Two ball bearings, 17 x 26 x 5 mm, let a knife's barrel turn in its head without any play. We need the ring between their inner rings.

The outer rings rest on the two faces of an aluminium shoulder. Call its lower face the datum: the upper face is nominally 4.5 mm above, and varies from one head to the next. The shoulder's bore is 23.4 mm. The barrel is 17 mm across, and the inner rings are 19.9 mm outside. A nut on the barrel presses the inner rings and this part together. The pair of bearings has about 0.04 mm of end play to take out.

It turns with the barrel and must not touch shoulder or outer rings. One per head, so 300 a year.

If this ring were as long as the shoulder is thick, the nut would lock up with the play still in the bearings. It is therefore 0.04 mm shorter: 4.46 mm on a 4.5 mm shoulder. Tightening the nut draws the inner rings together by that amount and takes the play out.

Because the shoulder varies, no fixed length suits every head. The ring is parted off long and then faced to the shoulder that was measured. Turned 7075 aluminium makes that last cut quick.

The outside is 19.5 mm, just within the inner rings' 19.9, so it bears on them alone and stands almost 2 mm clear of the shoulder's bore. The inside is 17.1 mm and slips over the barrel; the bearings do the centring. A 0.3 mm chamfer at each end of the bore eases it on. The remaining end faces, about 1 mm wide, carry the nut's pressure.

CAD program (build123d, mm):

```python
"""Inner spacer."""

from build123d import *

EDGE = 0.3  # chamfer on small pieces
STEER_BORE = 17
BASE_H = 10
BASE_SEAT = 5.5
STEER_ABUTMENT = 19.5  # touches the inner rings only
INNER_SPACER_H = BASE_H - BASE_SEAT - 0.04  # faced to the base's measured shoulder, less the bearings' end play
INNER_SPACER_OUT = [(STEER_ABUTMENT, 0), (STEER_ABUTMENT, INNER_SPACER_H)]
INNER_SPACER_IN = [(STEER_BORE + 0.1, 0, EDGE), (STEER_BORE + 0.1, INNER_SPACER_H, EDGE)]


def chamfered(outline):
    """A turned outline as (diameter, height) points, with its chamfers worked in. Both ends meet a square face."""
    points = []
    for k, (d, z, *size) in enumerate(outline):
        if not size:
            points.append((d, z))
            continue
        c = size[0]
        for step in (-1, 1):
            if 0 <= k + step < len(outline):
                d1, z1 = outline[k + step][:2]
                points.append((d, z + step * c) if d1 == d else (d + (2 * c if d1 > d else -2 * c), z))
            else:
                points.append((d - 2 * c, z))
    return points


def bore_chamfered(outline):
    """The same for a bore, whose mouths open outward."""
    return [(-d, z) for d, z in chamfered([(-d, *rest) for d, *rest in outline])]


def half_section(outside, inside=None):
    """The sketch that a turned piece is revolved from."""
    outer = chamfered(outside)
    inner = bore_chamfered(inside) if inside else [(0, outer[0][1]), (0, outer[-1][1])]
    with BuildSketch(Plane.XZ) as section:
        Polygon(*[(d / 2, z) for d, z in outer + inner[::-1]], align=None)
    return section.sketch


with BuildPart() as spacer:
    revolve(half_section(INNER_SPACER_OUT, INNER_SPACER_IN), Axis.Z)

result = spacer.part
```
